- One sheet of a servo motor's stator stack; it carries flux and holds the winding.
- 600,000 a year.
- Datum: the sheet's centre, with one slot centred on 0°.
- Rotor: 54 mm across, four poles, 3,000 rpm, so 100 Hz. The gap field averages 0.27 T over a pole.
- Winding: 12 coils in 24 slots, one coil side in each; 54 turns of 0.85 mm wire, fed in through the slot's mouth. Liner 0.25 mm, wedge 0.5 mm.
- Housing: aluminium, seat 99.965 to 100.000 mm, fitted at 170 °C. It must still grip at 108 °C.
- A 3 mm bar on radius 49.8 at 300° lines up the sheets; later a 3 mm pin clocks the stack there, half in the sheet and half in the housing.

At 600,000 a year a stamping die is the only sensible route. At 100 Hz, coated 0.5 strip of M400-50A keeps eddy losses modest.

The bore is 55, a gap of 0.5 round the rotor. The teeth are 2.6 wide with parallel flanks, so flux density stays even along them. Six teeth serve a pole pitch of 43.2: 0.27 × 43.2 / 15.6 × π/2 gives a peak of about 1.2 T, below saturation.

Each slot runs from radius 29 to 40 and has about 71 mm². The copper takes 54 × 0.57 = 31 mm², which leaves room for enamel, liner, wedge and gaps between wires. The mouth is 2.2 wide, enough for the wire.

The outside is 100.1, +0.1/0. That gives 0.10 to 0.235 of interference, more than the 0.097 that the housing gains on the steel at 108 °C. A half-round notch takes the pin.

The model, in build123d:

```python
"""Stator lamination."""

from math import cos, radians, sin, tan
from build123d import *

STATOR_SEAT = 100
STATOR_PIN, STATOR_PIN_R, STATOR_PIN_ANGLE = (3, 20), 49.8, 300  # lies half in the stack and half in an extruded groove; it clocks the stator
SHEET = 0.5
STATOR_D, STATOR_BORE = STATOR_SEAT + 0.1, 55  # the housing goes on at 170 C, and shrinks onto every sheet's bare edge
SLOTS, SLOT_OPENING, TOOTH = 24, 2.2, 2.6
SLOT_PITCH = 360 / SLOTS
SLOT_TOP, SLOT_BOTTOM, SLOT_CORNER = 29, 40, 1


def polar(r, angle):
    return r * cos(radians(angle)), r * sin(radians(angle))


STATOR_PIN_AT = polar(STATOR_PIN_R, STATOR_PIN_ANGLE)


def slot_half_width(r, inset=0):
    """Teeth have parallel flanks."""
    return r * tan(radians(SLOT_PITCH / 2)) - (TOOTH / 2 + inset) / cos(radians(SLOT_PITCH / 2))


def slot_room(inset, top, bottom, corner):
    """A slot's cross-section about +X, drawn in from its flanks by inset."""
    with BuildSketch() as room:
        Polygon((top, -slot_half_width(top, inset)), (bottom, -slot_half_width(bottom, inset)), (bottom, slot_half_width(bottom, inset)), (top, slot_half_width(top, inset)), align=None)
        if corner:
            fillet(room.vertices().group_by(Axis.X)[-1], corner)
    return room.sketch


room = slot_room(0, SLOT_TOP, SLOT_BOTTOM, SLOT_CORNER)
with BuildPart() as lamination:
    with BuildSketch():
        Circle(STATOR_D / 2)
        Circle(STATOR_BORE / 2, mode=Mode.SUBTRACT)
        with PolarLocations(0, SLOTS):
            add(room, mode=Mode.SUBTRACT)
        with PolarLocations(STATOR_BORE / 2, SLOTS):
            Rectangle(4, SLOT_OPENING, mode=Mode.SUBTRACT)
        with Locations(STATOR_PIN_AT):  # this notch takes the stacking bar, and later the stator's pin
            Circle(STATOR_PIN[0] / 2, mode=Mode.SUBTRACT)
    extrude(amount=SHEET)

result = lamination.part
```
